Please design the member that spreads the pull of two M8 studs over the free end of a stacked busbar frame. Take the midpoint between the studs, on the face that bears on the stack, as datum.

The studs are 71 mm either side and measure 9 mm over their sleeves, which your holes must clear. Outside sit 16 mm washers and 13 mm nuts, tightened by socket to 6 N m, about 3.75 kN each. The stack's last piece is plastic, 184 x 35 mm, moulded to receive your part; stay within that outline.

In a short circuit a bar 100 mm wide, centred between the studs, pushes outward with 3.3 kN. It bears at its two edges, 50 mm from datum. The part must conduct to the nuts for earthing, and it lives in a dry cabinet. Quantity: 30,000 a year.

Between the bar's edges and the studs there is a 21 mm lever, so the fault gives 1,650 N × 21 mm = 35 N m. A flat strip of 2.66 mm sheet, 34 mm wide, has a section modulus of only 40 mm³ and would see 865 MPa. Turning up two flanges to 10 mm raises it to 122 mm³ and brings the stress to 284 MPa, below the 355 MPa yield of S355.

The flanges point outward. The back then bears flat on the plastic, and 28.7 mm between the flanges leaves room for the socket. Inside corners of 4 mm, 1.5 times the sheet, suit the bend and still leave a 20.7 mm flat for the 16 mm washers.

A progressive die pierces the two 9.5 mm holes, forms the flanges and cuts off at 180 mm, just inside the stack's outline. Zinc plating protects the steel and conducts, so nothing is painted.

The model, in build123d:

```python
"""Plain channel."""

from build123d import *

SEAT = 2  # the back beds this deep in the stack's last piece
SHEET, BEND_RADIUS = 2.66, 4
CHANNEL_WIDTH, CHANNEL_LENGTH = 34, 180
CHANNEL_DEPTH = SEAT + 8
STUD_PITCH = 142
SLEEVE = 9
BORE = SLEEVE + 0.5


def at_studs():
    return GridLocations(STUD_PITCH, 0, 2, 1)


def channel_room(inset, depth):
    """The channel's outline filled in, `inset` inside its outer face; the back lies on y = 0."""
    with BuildSketch() as room:
        with Locations((0, inset)):
            Rectangle(CHANNEL_WIDTH - 2 * inset, depth - inset, align=(Align.CENTER, Align.MIN))
        fillet(room.vertices().group_by(Axis.Y)[0], BEND_RADIUS + SHEET - inset)
    return room.sketch


with BuildPart() as channel:
    with BuildSketch(Plane.YZ):
        add(channel_room(0, CHANNEL_DEPTH))
        add(channel_room(SHEET, CHANNEL_DEPTH), mode=Mode.SUBTRACT)
    extrude(amount=CHANNEL_LENGTH / 2, both=True)
    with at_studs():
        Hole(BORE / 2)

result = channel.part
```
